The base is the bed of a hand tile cutter, used loose on a bench among wet tile dust; 50,000 are needed a year. Measured from its middle along the cut line, a rail support stands on the deck at each end, held by an M6 bolt at 256 mm whose end hangs 12.4 mm below the deck's top face, and located by two 6 mm square tenons, 2 mm deep, that span 245 to 251 mm and are centred 15 mm either side of the line. Tile up to 400 mm long lies on 3 mm foam strips that start 7.5 mm from the line, needs hard support under its score, and is pushed against a stop at 204 mm; the scoring wheel runs on to 222 mm, as low as 6.2 mm above the deck. The tile passes on 830 N at the middle or 1,010 N at 195 mm. Of this the bench bears only the hand's push on the lever, 40 N or 150 N; the rails pull the other 790 N or 860 N back up through the two supports, so the bed is bent between them.

The bed has to be stiff, cheap and full of raised features, which suits one pressing in 2 mm S355 sheet, powder coated. It is a tray with a leaning skirt. The deck is 15 mm high, so the bolt ends stay 2.6 mm off the bench.

A ridge with a 5 mm crest radius rises 3 mm, level with the foam, and runs past both ends of the longest tile. Two grooves 1.5 mm deep stiffen the deck.

The stop is 8 mm high and leans only 10 degrees, so a tile cannot climb it at any friction above 0.18. As the wheel comes down to 6.2 mm, the stop is split into halves about 20 mm apart. The holes are pierced after drawing, so the draw cannot distort them. Those for the tenons are 6.4 mm wide, which leaves 0.2 mm each side.

The part in FreeCAD (millimetres):

```python
"""Base."""

from math import radians, tan

import FreeCAD as App
import Part
from FreeCAD import Vector

BASE_L, BASE_W, BASE_CORNER, DECK_Z = 558, 148, 24, 15
SHEET = 2
RIM, SKIRT_LEAN, EDGE_R = 3.5, 10, 4.5
CREST_R, ROOT_R = 5, 3
RIDGE_H, RIDGE_X = 3, (-232, 208)
GROOVE_Y, GROOVE_DEPTH, GROOVE_R = 35, 1.5, 12
GROOVE_X = (-233, 180)
STOP_X, STOP_W, STOP_H, STOP_LEAN, STOP_GAP, STOP_CORNER = 216, 24, 8, 10, 20, 8  # too steep for a tile to climb
SUPPORT_X = 262
SUPPORT_TOE = 17
BOLT_IN = 6
TENON, TENON_PITCH, TENON_PLAY, TENON_END_PLAY, MORTISE_R = 6, 30, 0.2, 0.4, 1  # two tenons under the sole stand in holes in the base
BOLT_HOLE = 6.6  # ISO 273 clearance for M6
BOLT_X = SUPPORT_X - BOLT_IN
MORTISE_L, MORTISE_W = TENON + TENON_END_PLAY + MORTISE_R, TENON + 2 * TENON_PLAY
MORTISE_X = SUPPORT_X - SUPPORT_TOE - MORTISE_R + MORTISE_L / 2
UP = Vector(0, 0, 1)


def level(shape, z, x, y):
    """Selects the edges that lie flat at height z, within the ranges x and y."""
    box = App.BoundBox(x[0], y[0], z - 0.1, x[1], y[1], z + 0.1)
    return [e for e in shape.Edges if box.isInside(e.BoundBox)]


def rounded(length, width, radius, origin):
    """A rectangle with rounded corners."""
    x, y = length / 2 - radius, width / 2 - radius
    corners = [
        Part.makeCircle(radius, origin + Vector(cx, cy, 0), UP, angle, angle + 90)
        for cx, cy, angle in ((x, y, 0), (-x, y, 90), (-x, -y, 180), (x, -y, 270))
    ]
    edges = []
    for corner, following in zip(corners, corners[1:] + corners[:1]):
        start = corner.valueAt(corner.LastParameter)
        end = following.valueAt(following.FirstParameter)
        edges += [corner, Part.makeLine(start, end)]
    return Part.Wire(edges)


def tapered(length, width, radius, height, lean, origin):
    """A block on a rounded rectangle, with sides that lean inwards."""
    lean_in = height * tan(radians(lean))
    bottom = rounded(length, width, radius, origin)
    top = rounded(length - 2 * lean_in, width - 2 * lean_in, radius - lean_in, origin + UP * height)
    return Part.makeLoft([bottom, top], True, True)


def bead(ends, y, z, radius):
    """A round-ended bar along x: the shape of the ridge and of a groove."""
    bar = Part.makeCylinder(radius, ends[1] - ends[0])
    bar.Placement = App.Placement(Vector(ends[0], y, z), App.Rotation(Vector(1, 1, 1), 120))
    half_ball = Part.makeSphere(radius, Vector(0, 0, 0), UP, -90, 90, 180)
    caps = [
        half_ball.rotated(Vector(0, 0, 0), UP, angle).translated(Vector(x, y, z))
        for x, angle in zip(ends, (90, -90))
    ]
    return bar.multiFuse(caps)


def base_form(inset, margin=20):
    """All that lies under the base's top face (inset 0) or under its underside (inset SHEET), before the rim is trimmed."""
    deck, rim = DECK_Z - inset, SHEET - inset
    stop_in, skirt_in = (inset * tan(radians(45 - lean / 2)) for lean in (STOP_LEAN, SKIRT_LEAN))
    form = Part.makeBox(BASE_L, 2 * BASE_W, deck, Vector(-BASE_L / 2, -BASE_W, 0))

    # Tile stop, in two halves: the wheel runs out between them
    half = BASE_W / 2 + STOP_CORNER
    stop_range = (STOP_X - STOP_W, STOP_X + STOP_W), (-BASE_W, BASE_W)
    for y in (-(half + STOP_GAP) / 2, (half + STOP_GAP) / 2):
        stop = tapered(
            STOP_W - 2 * stop_in, half - 2 * stop_in, STOP_CORNER - stop_in,
            STOP_H, STOP_LEAN, Vector(STOP_X, y, deck),
        )
        stop = stop.makeFillet(CREST_R - inset, level(stop, deck + STOP_H, *stop_range))
        form = form.fuse(stop)
    form = form.makeFillet(ROOT_R + inset, level(form, deck, *stop_range))

    # Skirt
    skirt_edge = RIM + skirt_in
    skirt = tapered(
        BASE_L - 2 * skirt_edge, BASE_W - 2 * skirt_edge, BASE_CORNER - skirt_edge,
        DECK_Z + STOP_H, SKIRT_LEAN, Vector(0, 0, rim),
    )
    form = form.common(skirt)
    sides = [f for f in form.Faces if f.BoundBox.ZMin < rim + 1]
    form = form.makeFillet(EDGE_R - inset, [e for f in sides for e in f.Edges if e.BoundBox.ZMin > rim + 1])

    # Rim
    form = form.fuse(
        Part.makeBox(
            BASE_L + 2 * margin, BASE_W + 2 * margin, margin - inset,
            Vector(-BASE_L / 2 - margin, -BASE_W / 2 - margin, rim + inset - margin),
        )
    )
    form = form.makeFillet(
        ROOT_R + inset, level(form, rim, (-BASE_L / 2, BASE_L / 2), (-BASE_W / 2, BASE_W / 2))
    )

    # Breaking ridge and stiffening grooves
    form = form.fuse(bead(RIDGE_X, 0, DECK_Z + RIDGE_H - CREST_R, CREST_R - inset))
    ridge_ends = (RIDGE_X[0] - CREST_R, RIDGE_X[1] + CREST_R)
    form = form.makeFillet(ROOT_R + inset, level(form, deck, ridge_ends, (-CREST_R, CREST_R)))
    groove_ends = (GROOVE_X[0] - GROOVE_R, GROOVE_X[1] + GROOVE_R)
    for y in (-GROOVE_Y, GROOVE_Y):
        form = form.cut(bead(GROOVE_X, y, DECK_Z - GROOVE_DEPTH + GROOVE_R, GROOVE_R + inset))
        form = form.makeFillet(CREST_R - inset, level(form, deck, groove_ends, (y - GROOVE_R, y + GROOVE_R)))
    return form


height = UP * (2 * DECK_Z)
bolt_holes = [
    Part.makeCylinder(BOLT_HOLE / 2, 2 * DECK_Z, Vector(x, 0, -SHEET))
    for x in (-BOLT_X, BOLT_X)
]
mortises = [
    Part.Face(rounded(MORTISE_L, MORTISE_W, MORTISE_R, Vector(x, y, -SHEET))).extrude(height)
    for x in (-MORTISE_X, MORTISE_X)
    for y in (-TENON_PITCH / 2, TENON_PITCH / 2)
]

sole = Part.Face(rounded(BASE_L, BASE_W, BASE_CORNER, Vector(0, 0, -SHEET))).extrude(height)
result = sole.cut(bolt_holes + mortises).common(base_form(0)).cut(base_form(SHEET))
Part.show(result)
```
